Job: the clear top of a balance's draft shield, flipped up to load tall vessels. Distances are ahead of the hinge axis, heights above it, widths from the centre plane.
- Rails on both sides, inner faces 80 mm out.
- The front pane's inner face is 230 mm ahead.
- Rests on two rubber bumpers, 75.4 mm out and 226 mm ahead, with their tops 6 mm up.
- A plastic hinge strip, 155 mm wide, is bonded under the rear edge, from 9 mm ahead of the axis to 3 mm behind it.
- A handle is held by two M3 screws 52 mm apart, 209 mm ahead.
- Opens 105 degrees, and stays open or shut by its own weight. Lifting it should take under 2 N at the handle.
- Must not hold a static charge that pulls on the sample; wiped with 70% ethanol.
- 3,000 a year.

Acrylic would be lighter, but it charges up when wiped and ethanol crazes it. Float glass loses a charge much sooner, and ethanol does not harm it. It is cut, drilled and polished from 3 mm sheet.

The pane measures 158 x 232 mm. That leaves 1 mm to each rail and 1 mm to the front pane, so it swings freely while the gaps stay small. The rear edge ends flush with the hinge strip.

It weighs 15.8 x 23.2 x 0.3 x 2.5 = 275 g, or 2.7 N, centred 113 mm ahead of the hinge. Lifting takes 2.7 x 113 / 209 = 1.5 N at the handle, and the same weight keeps it shut on its bumpers, or leaning back once it is past upright.

The two handle holes are 4 mm, so the M3 screws need not touch the glass. They sit 20 mm from the front edge, well clear of where a drilled pane would crack. Corners are rounded to 1 mm.

The model, in build123d:

```python
"""Lid, its underside at z = 0. The hinge axis lies at y = 142, z = -6, and the front is toward -y."""

from math import radians, tan
from build123d import *

SIDES = (-1, 1)
CUT = Mode.SUBTRACT
UP = (0, 0, 1)


def pairs(x, *ys):
    return [(s * x, y) for y in ys for s in SIDES]


GLASS = 3
PANE_Y = -91
LID_HALF = 79
LID_FRONT = PANE_Y + GLASS + 1
LID_BACK = 145
HANDLE_PITCH = 52
HANDLE_Y = -67


def posts(points, d, z0, z1, draft=0, mode=Mode.ADD, on=Plane.XY):
    """Bosses or holes, d across at z0, that widen by their draft toward z1."""
    h = abs(z1 - z0)
    with Locations(*[on.location * Pos(*p, (z0 + z1) / 2) * Rot(180 * (z1 < z0), 0, 0) for p in points]):
        if draft:
            Cone(d / 2, d / 2 + h * tan(radians(draft)), h, mode=mode)
        else:
            Cylinder(d / 2, h, mode=mode)


def holes(points, d, z0, z1, draft=0, on=Plane.XY):
    posts(points, d, z0, z1, draft, CUT, on)


def pane(corners, t, drilled=()):
    """A flat piece through corners (x, y, radius), with holes (x, y, d)."""
    with BuildPart() as glass:
        with BuildSketch() as sketch:
            Polygon(*[c[:2] for c in corners], align=None)
            for x, y, r in corners:
                fillet(sketch.vertices().sort_by_distance((x, y, 0))[0], r)
        extrude(amount=t, dir=UP)
        for x, y, d in drilled:
            holes([(x, y)], d, 0, t)
    return glass.part


def mirrored(corners):
    return corners + [(-x, y, r) for x, y, r in reversed(corners)]


LID = (mirrored([(LID_HALF, LID_FRONT, 1), (LID_HALF, LID_BACK, 1)]), GLASS, [(x, y, 4) for x, y in pairs(HANDLE_PITCH / 2, HANDLE_Y)])

result = pane(*LID)
```
